On each side of a cart, the rear caster's rocker presses the drive's rocker down. This link passes the push between them.

- Datum: the lower pin, on the drive's rocker, 46 mm above the ground. The upper pin, on the rear rocker, is 30 mm straight above it when the cart stands level.
- Both pins are 10 mm shoulder screws with 12 mm long shoulders, in bronze bushes 14 mm outside and 10 mm long. The lower bush is pressed in; the upper one turns with its pin.
- Push: up to 0.8 kN downward.
- In a hollow the pins must move up to 18 mm further apart without any pull.
- When the cart is lifted, the link must catch the rear rocker before the pins are 75 mm apart.
- Stay 20 mm clear of level ground.
- 120 a year.

It must push but not pull, so the upper end is a slot instead of an eye. The upper bush bears in the slot's foot and runs up it when the drive drops. A 40 mm run covers the 18 mm needed in a hollow. Its top end catches the rear rocker with the pins 70 mm apart.

The plate is 10 mm S235, as long as the bushes, which leaves 1 mm of play on each side within the 12 mm shoulders. The load is light: 800 N on 14 x 10 mm is 6 MPa. A width of 34 mm leaves nearly 10 mm beside the slot and keeps the lower end 29 mm above the ground.

The laser cuts outline and slot, the slot 0.3 mm wider than the bush so that it slides. The lower hole is reamed to 14 mm for the press fit.

The model, in build123d:

```python
"""Rocker link. Hands the rear rocker's push, up to 0.8 kN, down to the drive. That rocker's bush bears in the foot of the slot, and runs up it as the drive drops into a hollow"""

from build123d import *

ROCKER_T = 10
LINK_Z = (46, 76)
LINK_BORE = 14
LINK_W, LINK_SLOT, SLOT_PLAY = 34, 40, 0.3
CUT = Mode.SUBTRACT


def holes(places, d, depth=16):
    with Locations(*places):
        Cylinder(d / 2, depth, align=(Align.CENTER, Align.CENTER, Align.MAX), mode=CUT)


foot = LINK_Z[1] - LINK_Z[0] + SLOT_PLAY / 2
with BuildPart() as part:
    with BuildSketch():
        with Locations((0, (foot + LINK_SLOT) / 2)):
            SlotCenterToCenter(foot + LINK_SLOT, LINK_W, rotation=90)
        with Locations((0, foot + LINK_SLOT / 2)):
            SlotCenterToCenter(LINK_SLOT, LINK_BORE + SLOT_PLAY, rotation=90, mode=CUT)
    extrude(amount=ROCKER_T)
    holes([Pos(0, 0, ROCKER_T)], LINK_BORE)

result = part.part
```
